- Joins a helical antenna to its tilting pivot on a drone; aimed by hand.
- Datum: centre of the reflector's front face, z along the beam, y down when level.
- Reflector: 62 mm disc, 0.61 mm thick, behind the datum. In front, a cone of up to 31 mm radius takes four 2.2 x 9.5 mm screws from behind, on a 27.5 mm radius at 45°; they need at least 4.5 mm of grip.
- A connector with a 12.7 mm square flange stands behind the disc at (5.9, 5.0) and needs access.
- Pivot: a fixed face at x = -40, axis along x through y = 0, z = 14. An M4 thumb screw comes from the far side, with a rubber washer 12 mm across and 0.8 mm thick between the faces.
- The fixed face has two opposite stop pockets, 145° long, 12.6 to 22.6 mm in diameter, 3.3 mm deep, centred on the level beam's line. Travel: 10° down to 90° up.
- Weight carried: 100 g, 22 N in a hard landing. 300 a year.

One piece has to seat a thin disc, carry a pivot at right angles to it and end the travel. Powder-printed PA12 forms all three without tooling.

The ring is 70 mm across with a 62.5 mm recess that centres the disc. Its floor is 4 mm thick, which leaves the screws 4.9 mm of grip in the cone. A 47 mm eye opens the back for the connector and its plug.

The ear is 5 mm thick, with its face 0.8 mm off the fixed one for the squeezed washer. Its inner side lies at x = -34.2, outside the cone. Two 45 degree lugs reach 3 mm into the 145 degree pockets and leave 100 degrees of travel. Their 13.2 mm bore also surrounds the washer.

An M4 nut sits 2 mm deep in a hexagon on the ear's inner side. The thumb screw pulls it in and it can't turn, so one hand can clamp the antenna.

The part in CadQuery (millimetres):

```python
"""Helix holder."""

import math
import cadquery as cq

M2_CLEAR = 2.4
M4_CLEAR = 4.5
BRIDGE_RIGHT = 44
TILT_RANGE = (-10, 90)
TILT_AHEAD = 14
HELIX_X = 84
REFLECTOR_D, REFLECTOR_T = 62, 0.61
HOLDER_D, HOLDER_BACK, HOLDER_RIM, HOLDER_EYE = 70, 4, 2, 47
HELIX_SCREWS = [(27.5 * math.cos(a), 27.5 * math.sin(a)) for a in map(math.radians, (45, 135, 225, 315))]
TILT_BOSS_D = 22
TILT_EAR_T = 5
FRICTION_T = 0.8
TILT_NUT, NUT_PLAY, NUT_SUNK = (7, 3.2), 0.2, 2  # an M4 nut lies in the ear's far face, so the thumb screw draws it in
LUG_BORE = 13.2
LUG_ARC = 45
LUG_DEPTH = 3
EAR_X = BRIDGE_RIGHT + FRICTION_T - HELIX_X


def sectors(plan, bore, outside, middle, arc):
    """Two opposite pieces of a ring."""

    def at(d, angle):
        a = math.radians(angle)
        return d / 2 * math.cos(a), d / 2 * math.sin(a)

    for mid in (middle, middle + 180):
        start, end = mid - arc / 2, mid + arc / 2
        plan = (
            plan.moveTo(*at(bore, start))
            .lineTo(*at(outside, start))
            .threePointArc(at(outside, mid), at(outside, end))
            .lineTo(*at(bore, end))
            .threePointArc(at(bore, mid), at(bore, start))
            .close()
        )
    return plan


back = -REFLECTOR_T - HOLDER_BACK
holder = (
    cq.Workplane("XY", origin=(0, 0, back))
    .circle(HOLDER_D / 2)
    .extrude(HOLDER_RIM - back)
    .faces("<Z")
    .edges()
    .chamfer(1.5)
)

ear = (
    cq.Workplane("YZ", origin=(EAR_X, 0, 0))
    .moveTo(-TILT_BOSS_D / 2, back)
    .lineTo(TILT_BOSS_D / 2, back)
    .lineTo(TILT_BOSS_D / 2, TILT_AHEAD)
    .threePointArc((0, TILT_AHEAD + TILT_BOSS_D / 2), (-TILT_BOSS_D / 2, TILT_AHEAD))
    .close()
    .extrude(TILT_EAR_T)
)
foot = cq.Workplane("XY", origin=(EAR_X, 0, back)).box(
    2 * TILT_EAR_T, TILT_BOSS_D, HOLDER_RIM - back, centered=(False, True, False)
)
lugs = sectors(
    cq.Workplane("YZ", origin=(EAR_X, 0, TILT_AHEAD)),
    LUG_BORE, TILT_BOSS_D, 90 - sum(TILT_RANGE) / 2, LUG_ARC,
).extrude(-FRICTION_T - LUG_DEPTH)
holder = holder.union(ear).union(foot).union(lugs)

screw = cq.Workplane("YZ", origin=(EAR_X, 0, TILT_AHEAD)).circle(M4_CLEAR / 2).extrude(TILT_EAR_T)
nut = (
    cq.Workplane("YZ", origin=(EAR_X + TILT_EAR_T, 0, TILT_AHEAD))
    .polygon(6, (TILT_NUT[0] + NUT_PLAY) / math.cos(math.pi / 6))
    .extrude(-NUT_SUNK)
)
holder = holder.cut(screw).cut(nut)

seat = cq.Workplane("XY", origin=(0, 0, -REFLECTOR_T))
reflector = seat.circle(REFLECTOR_D / 2 + 0.25).extrude(2 * HOLDER_RIM)
eye = seat.circle(HOLDER_EYE / 2).extrude(-HOLDER_BACK)
screws = seat.pushPoints(HELIX_SCREWS).circle(M2_CLEAR / 2 + 0.1).extrude(-HOLDER_BACK)
holder = holder.cut(reflector).cut(eye).cut(screws)

result = holder
```
